A spring drives the follower of a grease cartridge; a rod pulls it back and is held by a tilting steel tab. This part closes the barrel's top inside a domed cap. It supports the spring, guides the rod and gives the tab its fulcrum.

Heights from the barrel's top edge, rod on the axis:
- Barrel: Ø58 outside, Ø56.4 inside.
- Cap: inside Ø58.3, flat shoulder at 2.6 with an R2.5 corner, then a dome of R35 inside from Ø49 up to 12.1.
- Spring: Ø39, wire 2.3, upper end at 3; force 68 to 136 N.
- Rod: Ø8 h6.
- Follower's sleeve, Ø10.5: must be stopped at −20.
- Tab: 13 wide, 3 thick. It rocks on an edge at height 6, 9.5 mm from the axis; its toe, 8 mm beyond the axis, dips up to 3 mm.
- A 300 N pull on the rod ends here.
- Air must pass as the follower moves.
- Yearly: 250.

Rod guide, fulcrum and barrel pilot have to share one axis, so I turn and ream the seat from 6061-T6 bar, mill the spring's well and anodise it.

A Ø57.4 × 1.5 flange lies on the barrel's edge, where the cap's corner traps it; a Ø56.1 pilot centres it. The spring's well, Ø39.6, reaches up into the dome to height 3, which saves barrel length. A 1.5 mm roof covers it.

The rod runs in a Ø8.05 bore, 22.5 mm long, so it stays straight when drawn out. The guide's end at −20 is the follower's stop.

The tab rocks on a ring Ø26 outside and Ø23 inside. A 13 mm wide tab crosses the inner edge at √(23² − 13²)/2 = 9.5 mm from the rod's axis. The ring's floor lies 3 mm lower, for the toe.

With 300 N on the guide, the roof over the well, taken as a cantilever from the hub with the load at the flange's rim, bends at 300 × 15.7 / 30.6 = 154 MPa, still under yield. Two Ø3 holes in it let air through.

The model, in FreeCAD:

```python
"""Spring seat."""

import FreeCAD as App
import Part
from FreeCAD import Vector

LEAD_IN = 0.5
EDGE = 0.3
BARREL_D = 58
BARREL_WALL = 0.8
SEAT_D, SEAT_T, SEAT_PILOT_D, SEAT_PILOT_H = 57.4, 1.5, BARREL_D - 2 * BARREL_WALL - 0.3, 1.5
SEAT_WELL_D, SEAT_WELL_Z, SEAT_CROWN_D, SEAT_CROWN_Z = 39.6, 3, 43, 4.5  # the spring stands in a well that reaches up into the dome
GUIDE_D, GUIDE_END, GUIDE_BORE = 14, 20, 8.05
FULCRUM_D, FULCRUM_BORE, FULCRUM_Z = 26, 23, 6
FULCRUM_FLOOR_Z = 3  # the tab's toe dips into the ring as load and wear tilt it further
BREATHER_D, BREATHER_R = 3, 15


def half_section(points):
    """A face in the XZ plane from (radius, z) corners, to be revolved about Z."""
    corners = [Vector(r, 0, z) for r, z in points]
    return Part.Face(Part.makePolygon(corners + corners[:1]))


def seat_underside():
    """(radius, z) from the guide's end up to the flange's rim."""
    guide, pilot = GUIDE_D / 2, SEAT_PILOT_D / 2
    return [(guide - LEAD_IN, -GUIDE_END), (guide, LEAD_IN - GUIDE_END), (guide, -SEAT_PILOT_H), (pilot - EDGE, -SEAT_PILOT_H), (pilot, EDGE - SEAT_PILOT_H),
            (pilot, 0), (SEAT_D / 2, 0), (SEAT_D / 2, SEAT_T)]


def seat_top():
    """(radius, z) from the flange inward, over the ring that the tab rocks on."""
    return [(SEAT_CROWN_D / 2, SEAT_T), (SEAT_CROWN_D / 2, SEAT_CROWN_Z), (FULCRUM_D / 2, SEAT_CROWN_Z), (FULCRUM_D / 2, FULCRUM_Z), (FULCRUM_BORE / 2, FULCRUM_Z),
            (FULCRUM_BORE / 2, FULCRUM_FLOOR_Z), (GUIDE_BORE / 2, FULCRUM_FLOOR_Z)]


def breathers():
    height = GUIDE_END + FULCRUM_Z
    return [Part.makeCylinder(BREATHER_D / 2, height, Vector(0, y, -GUIDE_END)) for y in (-BREATHER_R, BREATHER_R)]


section = half_section([*seat_underside(), *seat_top(), (GUIDE_BORE / 2, LEAD_IN - GUIDE_END), (GUIDE_BORE / 2 + LEAD_IN, -GUIDE_END)])
seat = section.revolve(Vector(0, 0, 0), Vector(0, 0, 1), 360)

well_base = Vector(0, 0, -SEAT_PILOT_H)
well_height = SEAT_PILOT_H + SEAT_WELL_Z
well = Part.makeCylinder(SEAT_WELL_D / 2, well_height, well_base).cut(Part.makeCylinder(FULCRUM_D / 2, well_height, well_base))
seat = seat.cut(well)

for breather in breathers():
    seat = seat.cut(breather)

result = seat.removeSplitter()
Part.show(result)
```
